Datum, in mm: the servo's output axis is x = y = 0; z = 0 is the lowest permitted point.

- Job: close the underside of a model aircraft servo, carry its circuit board and let the lead out.
- Body above: joint at z 7.9, outline 19.66 x 8.06, centred on x −5.8. Its tongues hang to z 7.15, with outer faces at y ±3.38, x 3.38 and x −14.98.
- Board: 10 x 6.6 x 0.8, underside at z 6.3, centred on x −1.65.
- Motor: 6.0 across at (−11.93, 0.23), foot at z 1.8, solder tabs on its +x side down to z 1.0. It is glued above.
- Lead: three 0.8 wires side by side, leaving at +x just under the joint. An epoxy bead bonds them and the board to the end wall, and takes a pull on the lead.
- Two M1 screws from below at (−14.65, −3.05) and (−7.9, 3.05), heads 1.7 x 0.7. The second can pull 80 N.
- Dry to damp air; 100,000 a year.

A thin tray with its joint as the parting line suits injection moulding. I use PA6 with 0.6 walls, drafted 0.5° towards the base.

Two corner posts and two side ribs end at z 6.3 and carry the board. The rim flares inside by 0.15, so the tongues find their way in. A notch 2.5 wide and 0.75 deep takes the three wires and squeezes them by 0.05; its outer edge is rounded where they bend away.

The screw heads sit in side-open notches 0.8 deep, so they stay 0.1 inside the base. Columns round the 1.1 holes carry the clamping force up to the joint. A short rib ends 0.3 under the motor, clear of its tabs, and catches it if the glue lets go.

The weak spot is the head seat. At 80 N it bears 80 / 1.32 = 61 MPa, at which damp nylon yields, so the base needs backing up under such a load.

The model, in build123d:

```python
"""Bottom cover."""

from functools import cache
from math import cos, hypot, radians, sin, tan
from build123d import *

LENGTH, WIDTH, CORNER_R = 19.8, 8.2, 0.5
LEAD_END = WIDTH / 2
MIDDLE = LEAD_END - LENGTH / 2
LOWER_SEAM = 7.9
UPPER_SEAM = 15.8
BOTTOM_BEVEL = (3.9, 2.5)
EDGE_R = 0.2
DRAFT = 0.5
WALL = 0.6
INNER_R = 0.25
RIM_FLARE, RIM_ANGLE = 0.4, 25  # lead-in of the bottom cover's rim
RIB, RIB_X = 0.8, -3.8  # ribs that carry the board
LEAD_IN, ROOM = 0.15, 0.1  # chamfers, and the gap between parts that must not touch
SCREWS = [(-14.65, -3.05), (-7.9, 3.05)]
HEAD_NOTCH_R = 1.1
HEAD_SEAT = 0.8
SCREW_HOLE = 1.1
COLUMN_R = 1.05
MESHES = {1: (0.15, 9, 36), 2: (0.15, 12, 44), 3: (0.15, 20, 36), 4: (0.15, 12, 44), 5: (0.2, 12, 33)}
CENTRES = {n: m * (pinion + wheel) / 2 for n, (m, pinion, wheel) in MESHES.items()}
B_ANGLE = 188  # direction from pin A to pin B
MOTOR_ANGLE = 166  # direction from pin B to the motor


def polar(start, distance, angle):
    return (start[0] + distance * cos(radians(angle)), start[1] + distance * sin(radians(angle)))


OUTPUT = (0, 0)
PIN_A = polar(OUTPUT, CENTRES[5], 180)
PIN_B = polar(PIN_A, CENTRES[4], B_ANGLE)
MOTOR = polar(PIN_B, CENTRES[1], MOTOR_ANGLE)
MOTOR_L = 12.0
MOTOR_FACE = 13.8
MOTOR_FOOT = MOTOR_FACE - MOTOR_L
BOARD_T = 0.8
BOARD_TOP = 7.1
BOARD_Z = BOARD_TOP - BOARD_T
WIRE_D = 0.8
NOTCH_H = 0.75  # holds the wires lightly, without prying the seam open


def lean(height):
    """How far a drafted wall moves in over that height."""
    return height * tan(radians(DRAFT))


def level(z):
    return Plane.XY.offset(z)


def drafted(outline, start, end, angle=DRAFT):
    """The outline, drawn from one height to another with its sides leaning in."""
    prisms = []
    for face in outline.faces():
        with BuildPart(mode=Mode.PRIVATE) as prism:
            with BuildSketch(level(start)):
                add(face)
            extrude(amount=end - start)
            draft(prism.faces().filter_by(Axis.Z, reverse=True), level(start), angle if end > start else -angle)
        prisms.append(prism.part)
    return prisms


def case_outline(inset, corner=CORNER_R):
    """The case in plan, so far inside its outline at the upper seam."""
    with BuildSketch(mode=Mode.PRIVATE) as outline:
        with Locations((MIDDLE, 0)):
            RectangleRounded(LENGTH - 2 * inset, WIDTH - 2 * inset, corner)
    return outline.sketch


def screw_lands(radius):
    """A round land about each case screw, run out into the nearest walls."""
    with BuildSketch(mode=Mode.PRIVATE) as lands:
        with Locations((SCREWS[0][0] + radius, SCREWS[0][1] + radius)):
            RectangleRounded(WIDTH / 2, WIDTH / 2, radius, align=Align.MAX)
        with Locations((SCREWS[1][0], SCREWS[1][1] + WIDTH / 4)):
            SlotCenterToCenter(WIDTH / 2, 2 * radius, rotation=90)
    return lands.sketch


SEAM_INSET = lean(UPPER_SEAM - LOWER_SEAM)  # the sides lean in from the upper seam to the base
UP = (Align.CENTER, Align.CENTER, Align.MIN)


def rib_outline(inset, reach):
    """Two corner posts and two side ribs, which reach inward from that inset."""
    side = WIDTH / 2 - inset - reach / 2
    with BuildSketch(mode=Mode.PRIVATE) as ribs:
        with Locations((side, side), (side, -side)):
            RectangleRounded(reach, reach, EDGE_R)
        with Locations((RIB_X, side), (RIB_X, -side)):
            RectangleRounded(RIB, reach, EDGE_R)
    return ribs.sketch


def bevel_wedge(end, face, bevel, inset=0.0):
    """What a bevel takes off the corner at x = end, z = face; with inset, its inner face."""
    along, up = bevel[0] * (1 if end < MIDDLE else -1), bevel[1] * (1 if face < LOWER_SEAM else -1)
    reach = 2 + inset * hypot(*bevel) / (bevel[0] * bevel[1])
    with BuildPart(mode=Mode.PRIVATE) as wedge:
        with BuildSketch(Plane.XZ):
            with BuildLine():
                Polyline((end - along, face - up), (end + along * reach, face - up), (end - along, face + up * reach), close=True)
            make_face()
        extrude(amount=WIDTH, both=True)
    return wedge.part


@cache
def make_bottom_cover():
    inner = SEAM_INSET + WALL
    base_end = LEAD_END - lean(UPPER_SEAM)

    # The inside: ribs end under the board, and one would catch the motor if its glue let go
    with BuildPart() as room:
        add(drafted(case_outline(inner, INNER_R), LOWER_SEAM, WALL))
        fillet(room.edges().group_by(Axis.Z)[0], LEAD_IN)
        add(drafted(case_outline(inner - LEAD_IN, INNER_R + LEAD_IN), LOWER_SEAM, LOWER_SEAM - RIM_FLARE, RIM_ANGLE))
        add(drafted(screw_lands(COLUMN_R), LOWER_SEAM, WALL, -DRAFT), mode=Mode.SUBTRACT)
        add(drafted(rib_outline(inner - EDGE_R, RIB + EDGE_R), BOARD_Z, WALL, -DRAFT), mode=Mode.SUBTRACT)
        add(bevel_wedge(base_end, 0, BOTTOM_BEVEL, WALL), mode=Mode.SUBTRACT)
        with BuildSketch():
            add(screw_lands(HEAD_NOTCH_R + WALL))
        extrude(amount=HEAD_SEAT + WALL, mode=Mode.SUBTRACT)
        with BuildSketch():
            with Locations(MOTOR):
                Rectangle(WIDTH / 2, WALL, align=(Align.MAX, Align.CENTER))
        extrude(amount=MOTOR_FOOT - 3 * ROOM, mode=Mode.SUBTRACT)

    with BuildPart() as cover:
        add(drafted(case_outline(SEAM_INSET, CORNER_R - SEAM_INSET), LOWER_SEAM, 0))
        add(bevel_wedge(base_end, 0, BOTTOM_BEVEL), mode=Mode.SUBTRACT)
        fillet([e for e in cover.edges() if e.bounding_box().max.Z < LOWER_SEAM / 2], EDGE_R)
        add(room.part, mode=Mode.SUBTRACT)
        with BuildSketch():
            add(screw_lands(HEAD_NOTCH_R))
        extrude(amount=HEAD_SEAT, mode=Mode.SUBTRACT)
        with Locations(*SCREWS):
            Cylinder(SCREW_HOLE / 2, LOWER_SEAM, align=UP, mode=Mode.SUBTRACT)
        # The lead's notch, rounded where the wires bend away
        with Locations((LEAD_END - WALL / 2, 0, LOWER_SEAM - NOTCH_H)):
            Box(2 * WALL, 3 * WIRE_D + ROOM, 2 * WIRE_D, align=UP, mode=Mode.SUBTRACT)
        fillet([e for e in cover.faces().sort_by(Axis.X)[-1].edges() if abs(e.center().Y) < 2 * WIRE_D and e.center().Z > BOARD_TOP], LEAD_IN)
    return cover.part


result = make_bottom_cover()
```
